We need the body that joins a wheel lock's catch and key cylinder to its 16 mm tube; 100,000 a year. The origin is where the vertical catch axis crosses the tube's axis.

- Catch: 7.8 mm diameter, foot 20.8 below, sinking 2.45. Its spring, 6 across, stands on a floor 27.6 below.
- Cylinder: axis square to the tube, 18 below, meeting the catch axis. Face 24 out; 17 mm seat, 14.5 deep. Behind it turn a 14 mm clip, a 10 mm disc ending 5.6 out, and a 7.4 x 1.2 blade ending 0.3 out. Stop the blade lying flat and after a quarter turn.
- Cylinder's retaining pin: 3 x 14, parallel to the tube, 14 out, 25 below.
- Top plug: 8.08 shank, 9 mm head seated 8.4 above.
- A vinyl collar laps the handle end, 41 from the origin.

Loads: 320 N along the tube at the catch's foot, 1 N m on the key. Damp car interior.

The bores run in three directions and the loads are modest, so this is a zinc die casting with cored bores, drilled and reamed where they must fit.

An 82 mm ribbed barrel slides on the tube with a 16.1 mm bore. A 14 mm web joins it to the boss for the cylinder. One 8 mm bore runs from the top down to 25 mm below the axis, so catch and spring drop in from above. The fully drawn foot stops 1.75 mm short of its floor. A 6.5 mm pocket holds the spring, with 2.4 mm of metal under its centre.

Behind the cylinder, two open quadrants of 4.2 mm radius let the blade turn, and their walls stop it. The retaining pin's 2.97 mm hole is blind, so the pin can't be punched through.

Pockets core out the web and the back of the boss, leaving an 11.4 mm spine round the catch's bore. Outer faces of boss and web have 1° of draft.

CAD program (CadQuery, mm):

```python
"""Housing."""

from math import atan2, cos, hypot, pi, radians, sin, sqrt, tan
import cadquery as cq

TUBE_D = 16
RIBS, VALLEY, BARREL_R, BARREL_RIB, BARREL_FRONT, BARREL_REAR = 8, 1.2, 10.3, 4.4, -41, 41
BOSS_Z, BOSS_R, BOSS_RIB, BOSS_FACE, BOSS_STEP, BOSS_BACK, STEP_H = -18, 12, 4.6, -24, -10, 8.5, 0.25
WEB_T, DRAFT = 14, 1
WEB = [(-9, 0), (-9, BOSS_Z), (6, -26.5), (27.5, -11), (27.5, 0)]  # y and z of its corners
WEB_POCKET_Y, WEB_POCKET_W, WEB_POCKET_L, BACK_POCKET_R, SPINE_W, CORE_DRAFT = 17, 8, 9, 8.5, 11.4, 2
BARREL_BORE = TUBE_D + 0.1  # slides on the tube, and the plug pins it there
PAWL_BORE, PAWL_FLOOR, POCKET_D, POCKET_FLOOR = 8, -25, 6.5, -27.6
CLIP_ROOM_D = 14.6
CLIP_ROOM_END = -5
SWING_R = 4.2
STOP_PLAY = 0.15
PLUG_SEAT_D = 9.1
PLUG_SEAT_Z = 8.4
DOWEL_HOLE_D = 2.97
DOWEL_DEPTH = 10
DOWEL_R = 7
DOWEL_HOLE_END = -6.6
SEAT_D = 17
SHELL_L = 14.5
BLADE_T = 1.2


def across(y):
    """The plane across the bar at y, looking toward the grip."""
    return cq.Workplane("ZX", origin=(0, y, 0))


def on_boss(x):
    """The plane across the boss at x, looking into the lock."""
    return cq.Workplane("YZ", origin=(x, 0, BOSS_Z))


def polar(r, angle):
    return r * cos(angle), r * sin(angle)


def ribbed(plane, crest, rib):
    """A ring of round ribs with blended valleys."""
    ring, half = crest - rib, pi / RIBS
    # the blend's centre lies midway between two ribs, and it meets them at radius r, angle a from each crest
    blend = ring * cos(half) + sqrt((rib + VALLEY) ** 2 - (ring * sin(half)) ** 2)
    reach = rib / (rib + VALLEY)
    x = ring + (blend * cos(half) - ring) * reach
    y = blend * sin(half) * reach
    r, a = hypot(x, y), atan2(y, x)
    outline = plane.moveTo(*polar(r, -a))
    for i in range(RIBS):
        turn = 2 * half * i
        outline = outline.threePointArc(polar(crest, turn), polar(r, turn + a))
        outline = outline.threePointArc(polar(blend - VALLEY, turn + half), polar(r, turn + 2 * half - a))
    return outline.close()


def housing_body():
    """The outside of the casting: ribbed barrel, ribbed boss and the web between them."""
    lean = tan(radians(DRAFT))
    body = (
        ribbed(across(BARREL_FRONT), BARREL_R, BARREL_RIB)
        .extrude(BARREL_REAR - BARREL_FRONT)
        .faces("<Y").edges().fillet(0.9)
    )
    for start, end, step in ((0, BOSS_BACK, 0), (0, BOSS_STEP, 0), (BOSS_STEP, BOSS_FACE, STEP_H)):
        sections = []
        for x in (start, end):
            less = step + abs(x) * lean
            sections.append(ribbed(on_boss(x), BOSS_R - less, BOSS_RIB - less).val())
        boss = cq.Workplane(obj=cq.Solid.makeLoft(sections, True))
        if end != BOSS_STEP:
            boss = boss.faces(">X" if end > start else "<X").edges().fillet(0.8)
        body = body.union(boss)
    web = cq.Workplane("YZ").polyline(WEB).close().extrude(WEB_T / 2, both=True, taper=DRAFT)
    return body.union(web)


def web_pocket():
    """Cores the web out from below."""
    outline = cq.Sketch().rect(WEB_POCKET_W, WEB_POCKET_L).vertices().fillet(1.5)
    floor = cq.Plane(origin=(0, WEB_POCKET_Y, -BARREL_R - 0.3), xDir=(1, 0, 0), normal=(0, 0, -1))
    return cq.Workplane(floor).placeSketch(outline).extrude(3 * BOSS_R, taper=-CORE_DRAFT)


def back_pockets():
    """Core the boss out on both sides of the pawl bore."""
    side = SPINE_W / 2
    top = sqrt(BACK_POCKET_R**2 - side**2)
    floor = (
        cq.Sketch()
        .segment((side, top), (side, -top))
        .arc((side, -top), (BACK_POCKET_R, 0), (side, top))
        .assemble()
        .vertices()
        .fillet(0.8)
    )
    pocket = on_boss(0.3).placeSketch(floor).extrude(BOSS_BACK, taper=-CORE_DRAFT)
    return pocket.mirror("XZ", union=True)


def tail_room():
    """Room for clip and shield, and two open quadrants whose walls stop the blade at a quarter turn, and just past rest so that the key always comes out."""
    turned_wall, rest_wall = BLADE_T / 2 + 0.05, BLADE_T / 2 + STOP_PLAY
    quadrants = [
        (SWING_R, SWING_R),
        (-turned_wall, SWING_R),
        (-turned_wall, rest_wall),
        (-SWING_R, rest_wall),
        (-SWING_R, -SWING_R),
        (turned_wall, -SWING_R),
        (turned_wall, -rest_wall),
        (SWING_R, -rest_wall),
    ]
    swing = (
        on_boss(CLIP_ROOM_END).polyline(quadrants).close().extrude(-CLIP_ROOM_END)
        .intersect(on_boss(CLIP_ROOM_END).circle(SWING_R).extrude(-CLIP_ROOM_END))
    )
    clip_room = (
        cq.Workplane("ZY", origin=(CLIP_ROOM_END, 0, BOSS_Z))
        .circle(CLIP_ROOM_D / 2)
        .extrude(CLIP_ROOM_END - BOSS_FACE - SHELL_L, taper=-CORE_DRAFT)
    )
    return swing.union(clip_room)


def drilled(plane, d, length):
    """A drilled hole, from where its point ends outward."""
    return (
        plane.polyline([(0, -d / 2 / tan(radians(59))), (d / 2, 0), (d / 2, length), (0, length)])
        .close()
        .revolve(360, (0, 0, 0), (0, 1, 0))
    )


def make_housing():
    housing = housing_body().cut(web_pocket()).cut(back_pockets())
    housing = housing.cut(across(BARREL_FRONT).circle(BARREL_BORE / 2).extrude(BARREL_REAR - BARREL_FRONT))
    for d, floor in ((PLUG_SEAT_D, PLUG_SEAT_Z), (PAWL_BORE, PAWL_FLOOR), (POCKET_D, POCKET_FLOOR)):
        housing = housing.cut(cq.Workplane("XY", origin=(0, 0, floor)).circle(d / 2).extrude(BARREL_R - floor))
    housing = housing.cut(on_boss(BOSS_FACE).circle(SEAT_D / 2).extrude(SHELL_L))
    housing = housing.cut(tail_room())
    dowel = cq.Workplane("XY", origin=(BOSS_FACE + DOWEL_DEPTH, DOWEL_HOLE_END, BOSS_Z - DOWEL_R))
    return housing.cut(drilled(dowel, DOWEL_HOLE_D, 2 * BOSS_R))


result = make_housing()
```
